- Closes the tip of a pallet truck's fork, finds the way into the pallet and holds a sensor that looks ahead.
- Fork: a channel of 8 mm structural steel, open below, 180 mm wide, with 20 mm outside radius on its upper edges. Lowered, it lies 20 to 85 mm above the floor. It ends 300 mm short of the wanted fork length.
- Pallet opening: 227.5 mm wide, 100 mm high; the fork's axis runs 6 mm from its middle.
- Sensor: M18 × 1 barrel, 53 mm long, on the fork's axis, 52 mm above the floor. Its lead comes through the fork.
- Load: 1.5 kN, spread over the top. The tip also bumps pallets and floor joints at creep speed.
- Indoors, dry. 600 a year.

The shape tapers in plan, is rounded over its upper edges and closed in front. Sand casting gives that in one piece, and 600 a year pay for a pattern but not for forging dies. It is cast steel because it is welded to the fork.

At the joint it repeats the fork's section: 8 mm walls and 20 mm upper radii. It narrows to 144 mm at the tip, with 50 mm corner radii. The tip then has at least 35 mm to spare on either side of the pallet's opening, where the fork itself has 17.5. The underside climbs 10 mm toward the tip, to ride over edges.

The load gives 1.5 kN × 150 mm = 225 N m at the joint, about 13 MPa. The 8 mm wall is there for the bumps and for sound casting. The sides have 1.5° of draft, and the open underside lets the core out. The tip's wall is drilled and tapped for the sensor.

The model, in OpenSCAD:

```openscad
// Fork nose. A steel casting, open below; its rim rises toward the tip to ride over a pallet's edge.

$fn = 96;

PLATE = 8;
SENSOR_D = 18;
FORK_W = 180;
FORK_TOP = 85;
FORK_UNDER = 20;
FORK_BEND = 12;
NOSE_L = 300;
TIP_SENSOR_Z = 52;

TAPER = 1.5;
BACK_Y = -40;
TIP_W = 144;
TIP_R = 50;
eps = 1;

tapped = true;

// A round corner post with drafted sides and a filleted top edge.
module corner_post(r, height, fillet_r) {
    steps = 24;
    fillet_x = r - (height - fillet_r) * tan(TAPER) - fillet_r / cos(TAPER);
    rotate_extrude()
        polygon([
            [0, -eps],
            [r + eps * tan(TAPER), -eps],
            for (i = [0:steps])
                let (a = TAPER + (90 - TAPER) * i / steps)
                    [fillet_x + fillet_r * cos(a), height - fillet_r + fillet_r * sin(a)],
            [0, height]
        ]);
}

module nose_body(inset) {
    r = TIP_R - inset;
    tip_x = TIP_W / 2 - inset;
    tip_y = NOSE_L - inset;
    back_x = FORK_W / 2 + 3 - inset;
    side_angle = atan((back_x - tip_x) / (tip_y - BACK_Y));
    post_y = tip_y - r;
    post_x = tip_x - r * (1 - sin(side_angle)) / cos(side_angle);

    hull()
        for (side = [0, 1], y = [BACK_Y, post_y])
            mirror([side, 0, 0])
                translate([post_x + (post_y - y) * tan(side_angle), y, FORK_UNDER])
                    rotate([0, 0, side_angle])
                        corner_post(r, FORK_TOP - FORK_UNDER - inset, FORK_BEND + PLATE - inset);
}

// The side view: a rising rim below and a leaning back end.
module side_profile() {
    rotate([90, 0, 90])
        linear_extrude(2 * FORK_W, center = true)
            polygon([
                [0, FORK_UNDER],
                [NOSE_L + 5, FORK_UNDER + 10],
                [NOSE_L + 5, FORK_TOP + 5],
                [1.5, FORK_TOP + 5]
            ]);
}

difference() {
    intersection() {
        nose_body(0);
        side_profile();
    }
    nose_body(PLATE);
    if (tapped)
        translate([0, NOSE_L, TIP_SENSOR_Z])
            rotate([90, 0, 0])
                cylinder(d = SENSOR_D, h = 20);
}
```
